A small pin is wanted for finding the zero of a robot's last axis. A fitter's probe pushes it inward, and its tip drops into a notch on a turning steel collar.

Heights are from the gauge's seat on the housing. Below the seat the pin slides in a reamed 4 mm H7 hole, 15.5 mm long. The collar's surface lies 22.5 mm below the seat. It is 21 mm in diameter, and its conical notch is 4 mm wide. At rest the tip must clear the collar by 1 mm.

A compression spring, 5.6 mm outside and 4.8 mm inside, stands on the seat round the pin and must lift it. The spring is 7.4 mm high when fitted. A ceiling 8 mm above the seat, with a 4.5 mm hole for the pin, ends the lift. The probe meets the pin 12 mm above the seat.

The collar is geared 50:1 down to the tool. Grease reaches the tip. 400 a year.

Resting 1 mm clear of the collar and meeting the probe at 12 mm makes the pin 21.5 + 12 = 33.5 mm long. It is turned from stainless 303, which cuts freely and won't rust fast in its guide, and then ground to 3.97 mm. In the 4 mm hole that leaves 0.03 to 0.04 mm of play. At the collar's 10.5 mm radius this is about 0.2°, and only 0.004° at the tool after the 50:1 gear.

The tip is a 90° cone that ends in a 0.5 mm flat, so it finds the notch before it is quite in line.

The spring needs something to push against, yet the pin must pass through its guide. A turned head would mean starting from thicker bar. Instead a groove, 3.2 mm in diameter and 0.65 mm wide, takes a 0.6 mm E-clip between spring and ceiling. The clip also ends the lift.

The model, in FreeCAD:

```python
"""Medium feeler."""

import FreeCAD as App
import Part
from FreeCAD import Vector


def turned(profile):
    """Revolves (diameter, height) points about the Z axis."""
    points = [Vector(d / 2, 0, z) for d, z in profile]
    face = Part.Face(Part.makePolygon(points + points[:1]))
    return face.revolve(Vector(0, 0, 0), Vector(0, 0, 1), 360)


GAUGE_HEIGHT = 10
FEELER_D = 4
FEELER_GAP = 1
FEELERS = {"Long feeler": 41, "Feeler": 30, "Medium feeler": 22.5, "Short feeler": 12}  # from a gauge's seat to the track of its notch
SPRING_ROOF = -2
FEELER_PLAY, FEELER_TIP, FEELER_TOP = 0.03, 0.5, GAUGE_HEIGHT + 2
E_CLIP = (3.2, 7, 0.6)  # DIN 6799
GAUGE_SPRING = {"wire": 0.4, "outer": 5.6, "active_coils": 4, "free_length": 10, "fitted_length": GAUGE_HEIGHT + SPRING_ROOF - E_CLIP[2]}
FEELER_GROOVE = (E_CLIP[0], GAUGE_SPRING["fitted_length"] - 0.05, GAUGE_HEIGHT + SPRING_ROOF)  # diameter, start, end


def grooved(shape, *grooves):
    for d, start, end in grooves:
        shape = shape.cut(turned([(d, start), (d + 4, start), (d + 4, end), (d, end)]))
    return shape


name = "Medium feeler"

d, tip = FEELER_D - FEELER_PLAY, FEELER_GAP - FEELERS[name]
part = turned([
    (0, tip),
    (FEELER_TIP, tip),
    (d, tip + (d - FEELER_TIP) / 2),
    (d, FEELER_TOP - 0.3),
    (d - 0.6, FEELER_TOP),
    (0, FEELER_TOP),
])
part = grooved(part, FEELER_GROOVE)

result = part
Part.show(result)
```
